Please design the base panel of a small toy car. Measure x tailward and y sideways from a datum on the centre line.

- Side plates, 2.5 mm thick, at y ±22: a 14 mm front foot drops through, then hooks ahead of x -42.3; a 14.2 mm rear tenon is centred on x 7.
- Rear plates, same planes and thickness: 17.5 mm long with a hook, they come up from below and slide 2 mm back to x 40.
- Tyres: radius 15.7, centres at x -35.3 and 29.2, 2.8 mm below your underside; inner faces at y ±28.8, left rear -36.3; a gear's at -28.6.
- Two leads come down at x -4.6, y ±7.6, and must turn back up.
- Tape pads: x -47.7 to -13.7 and 20 to 33.

Walls must meet it before the wheels. A knock puts 140 N mm on each rear plate. 50,000 a year.

Every part fixed to it enters through a slot or sticks to a flat face, so a flat sheet is enough: 2.5 mm plywood, laser-cut, with no mould.

The slots are 2.6 mm wide, which takes the thickest sheet of a batch. The front pair is 15 mm long to let the hooked foot through. The rear-tenon pair is 14 mm, shorter than the tenon, so that it grips. The last pair runs from x = 22.2 to 40, 0.3 mm longer than the plate with its hook.

Between the wheels the panel is 54 mm wide, which leaves 1.8 mm to the tyres and 1.6 mm to the gear. Outside the slots 3.7 mm of wood remains. Ahead of and behind the wheels it widens to 74.8 mm as bumpers, 2.9 mm clear of the front tyres.

A 25 mm square window from x = -6.5 to 18.5 lies under both leads and ends 1.5 mm before the rear pad.

The model, in build123d:

```python
"""Deck."""

from build123d import *

PLY = 2.5  # three-ply basswood craft sheet; each batch is measured, and cut to its thickness
MORTISE_W = PLY + 0.1  # takes the thickest sheet of a batch
PANEL_Y = 22  # middle of the cabin sides and wing uprights
FRONT_X = -35.3
WAIST, BUMPER = 27, 37.4
NOSE, TAIL = -63.3, 60.4
ARCH_FRONT, ARCH_REAR = -53.6, 52.6
DECK_EDGE = [(NOSE, 23, 6), (-57.2, BUMPER, 2), (ARCH_FRONT, BUMPER, 2), (ARCH_FRONT, WAIST, 0),
             (ARCH_REAR, WAIST, 0), (ARCH_REAR, BUMPER, 0.6), (56.6, BUMPER, 1.5), (TAIL, 22, 6)]
WINDOW, WINDOW_R, WINDOW_X = 25, 3, 6  # the leads turn in it
TENON_L, TENON_X = 14, 7
LUG_FRONT, LUG_ROOM = FRONT_X - TENON_L / 2, 1  # its mortise is longer than a tenon, to let the toe through
UPRIGHT_FRONT, UPRIGHT_BACK = 22.2, 40  # its mortise
FROM_LEFT = (Align.MIN, Align.CENTER)
SIDES = (-1, 1)


def outline(corners):
    """A face through corners (x, y) or (x, y, radius)."""
    points = [corner[:2] for corner in corners]
    if sum(a[0] * b[1] - b[0] * a[1] for a, b in zip(points, points[1:] + points[:1])) < 0:
        points.reverse()
    with BuildSketch() as face:
        Polygon(*points, align=None)
        for x, y, *radius in corners:
            if any(radius):
                fillet(face.vertices().sort_by_distance((x, y, 0))[0], radius[0])
    return face.sketch


def both_halves(corners):
    return [(x, -y, r) for x, y, r in corners] + corners[::-1]


with BuildPart() as deck:
    with BuildSketch():
        add(outline(both_halves(DECK_EDGE)))
        with Locations((WINDOW_X, 0)):
            RectangleRounded(WINDOW, WINDOW, WINDOW_R, mode=Mode.SUBTRACT)
        for x, length in ((LUG_FRONT, TENON_L + LUG_ROOM), (TENON_X - TENON_L / 2, TENON_L), (UPRIGHT_FRONT, UPRIGHT_BACK - UPRIGHT_FRONT)):
            with Locations(*[(x, side * PANEL_Y) for side in SIDES]):
                Rectangle(length, MORTISE_W, align=FROM_LEFT, mode=Mode.SUBTRACT)
    extrude(amount=PLY)

result = deck.part
```
